Parents open this cover to change an AAA cell in the back of a toy robot's head; children from three must not get it open. It closes a crosswise opening about 51.5 × 11.7 mm, centred 81.5 up, in a bowl whose outside radius there is about 37. Its upper edge has a notch in the middle, 4.3 wide and 0.6 high, that clears the cover's gate mark. Below the middle the opening runs into a pocket about 7.6 wide at its mouth and 7.4 at its floor, reaching down to the bowl's underside, with its floor 22.5 behind the head's axis. An M2 × 10 pan head screw, 71.4 up, goes through that floor into a nut; an O-ring on its shank, 3.6 across, has to keep screw and cover together. Four ledges at the opening's ends, 24 to 25.5 from the centre plane, lie 1.5 below the outside surface. The cell, 10.5 across at most, lies 19 behind the axis at the height of the opening. A pull ribbon lies looped behind the cover, 5 to 12 from the centre. Expect prying fingernails. 100,000 a year.

The cover has to vanish into the bowl and resist fingernails. I mould it in ABS as a 1.5 mm piece of the bowl's own surface, resting on the four ledges, with a gap of 0.15 mm all round, but 0.75 mm at the notch for the gate mark. A nail can get a hold there, so the screw has to keep the door shut: a 20 N pull, levering about the foot of the screw's tab, loads it with some 90 N, which an M2 screw bears easily.

A panel this long and thin would bow if pried in the middle. Two skirts, 1.4 mm thick and 41 mm long, run along its upper and lower edges behind the face, and their roots are rounded on the inside, between the cross ribs. Two cross ribs, 13 mm from the centre and so clear of the ribbon, guide the door into the opening. They are hollowed to 10.9 mm and cradle the cell.

A tab fills the pocket down to its floor. The screw's head sinks into a 4.4 mm well and bears on 1.5 mm of plastic with a 2.3 mm hole. The 3.6 mm O-ring cannot pass that hole, so a loosened screw comes away with the door.

The model, in FreeCAD:

```python
"""Cell door."""

import math

import FreeCAD as App
import Part
from FreeCAD import Vector

WALL = 1.5
DRAFT, ROUND_DRAFT = 0.6, 0.9
PLAY = 0.1
CLEAR_D = 2.3
WELL_D = 4.4
ROOT_R = 0.7  # where walls meet
BOWL = [(4, 62.9), (10, 63.4), (18, 65.2), (24, 67.4), (28, 69.6), (32.3, 73.2), (36, 78.3), (38, 85), (38.7, 92), (38.9, 100)]
CELL_D = 10.3
CELL_Y = 19
CELL_Z = 81.5
BAY_L, BAY_H = 51, 11.2
BAY_FLOOR = CELL_Y - BAY_H / 2
DOOR_SCREW_Z = 71.4
DOOR_SEAT = 22.5


def rect(x0, x1, z0, z1, y, radius=0):
    if not radius:
        return Part.makePolygon([Vector(x0, y, z0), Vector(x1, y, z0), Vector(x1, y, z1), Vector(x0, y, z1), Vector(x0, y, z0)])
    r, k = radius, radius * (1 - math.sqrt(0.5))
    curves = [
        Part.LineSegment(Vector(x0 + r, y, z0), Vector(x1 - r, y, z0)),
        Part.Arc(Vector(x1 - r, y, z0), Vector(x1 - k, y, z0 + k), Vector(x1, y, z0 + r)),
        Part.LineSegment(Vector(x1, y, z0 + r), Vector(x1, y, z1 - r)),
        Part.Arc(Vector(x1, y, z1 - r), Vector(x1 - k, y, z1 - k), Vector(x1 - r, y, z1)),
        Part.LineSegment(Vector(x1 - r, y, z1), Vector(x0 + r, y, z1)),
        Part.Arc(Vector(x0 + r, y, z1), Vector(x0 + k, y, z1 - k), Vector(x0, y, z1 - r)),
        Part.LineSegment(Vector(x0, y, z1 - r), Vector(x0, y, z0 + r)),
        Part.Arc(Vector(x0, y, z0 + r), Vector(x0 + k, y, z0 + k), Vector(x0 + r, y, z0)),
    ]
    return Part.Wire([curve.toShape() for curve in curves])


def drawn(x0, x1, z0, z1, y0, y1, radius=0, draft=DRAFT):
    """A rectangle (x, z) at y0, drawn along y to y1 and narrowing by the draft."""
    s = abs(y1 - y0) * math.tan(math.radians(draft))
    start = rect(x0, x1, z0, z1, y0, radius)
    end = rect(x0 + s, x1 - s, z0 + s, z1 - s, y1, radius - s if radius else 0)
    return Part.makeLoft([start, end], True, True)


def rod(x, z, d, y0, y1, draft=ROUND_DRAFT):
    start, way = Vector(x, y0, z), Vector(0, 1, 0)
    if not draft:
        return Part.makeCylinder(d / 2, y1 - y0, start, way)
    return Part.makeCone(d / 2, d / 2 + (y1 - y0) * math.tan(math.radians(draft)), y1 - y0, start, way)


def pair(shape):
    return [shape, shape.mirror(Vector(0, 0, 0), Vector(1, 0, 0))]


def inset_curve(points, inset):
    """Points of a curve, moved to its left."""
    vectors = [Vector(x, y, 0) for x, y in points]
    spline = Part.BSplineCurve()
    spline.interpolate(vectors)
    edge = spline.toShape()
    ways = [edge.tangentAt(spline.parameter(v)) for v in vectors]
    return [(x - inset * way.y, y + inset * way.x) for (x, y), way in zip(points, ways)]


def bowl(inset=0):
    """A bowl through these points, closed above and below."""
    points = [Vector(0, -r, z) for r, z in (inset_curve(BOWL, inset) if inset else BOWL)]
    spline = Part.BSplineCurve()
    spline.interpolate(points)
    closing = Part.makePolygon([points[-1], Vector(0, 0, points[-1].z), Vector(0, 0, points[0].z), points[0]])
    profile = Part.Face(Part.Wire([spline.toShape()] + closing.Edges))
    return profile.revolve(Vector(0, 0, 0), Vector(0, 0, 1), 360)


def bay_room(shrink=0):
    """The cell's bay, open to the back, and the pocket for the door's screw, which also opens downwards."""
    end = 42
    widen = (end - BAY_FLOOR) * math.tan(math.radians(DRAFT))
    grow = widen - shrink
    bay = drawn(-BAY_L / 2 - grow, BAY_L / 2 + grow, CELL_Z - BAY_H / 2 - grow, CELL_Z + BAY_H / 2 + grow,
                end, BAY_FLOOR, ROOT_R + PLAY + max(grow, 0))
    tab = drawn(-3.9 + shrink, 3.9 - shrink, DOOR_SCREW_Z - 8, CELL_Z, end, DOOR_SEAT, 2.5)
    return bay, tab


panel, tab = bay_room(0.15)
panel = panel.cut(bowl(WALL))
tab = tab.common(drawn(-9, 9, 60, CELL_Z - BAY_H / 2 + 1.2, 42, DOOR_SEAT - 1, draft=1))

# Two ribs guide the door and cradle the cell
rib = drawn(13, 14.6, CELL_Z - BAY_H / 2 + 0.3, CELL_Z + BAY_H / 2 - 0.3, 38, CELL_Y + 3)
rib = rib.cut(Part.makeCylinder((CELL_D + 0.6) / 2, 20, Vector(0, CELL_Y, CELL_Z), Vector(1, 0, 0)))

# Two skirts stiffen it against prying
skirts = []
for way in (1, -1):
    z0, z1 = sorted(CELL_Z + way * (BAY_H / 2 - inset) for inset in (0.3, 1.7))
    skirts.append(drawn(-20.5, 20.5, z0, z1, 38, 26))

# The bowl trims the outside of everything at once
door = panel.multiFuse([tab] + pair(rib) + skirts).removeSplitter()
door = door.common(bowl())

# Round the inner wall's edges between the ribs and skirts
middle = Part.Vertex(0, BOWL[-3][0] - 2 * WALL, CELL_Z)
inner_wall = min(door.Faces, key=lambda face: face.distToShape(middle)[0])
door = door.makeFillet(ROOT_R, inner_wall.Edges)

door = door.cut(rod(0, DOOR_SCREW_Z, CLEAR_D, DOOR_SEAT - 1, DOOR_SEAT + 2, 0))
door = door.cut(rod(0, DOOR_SCREW_Z, WELL_D, DOOR_SEAT + WALL, 42))

result = door
Part.show(result)
```
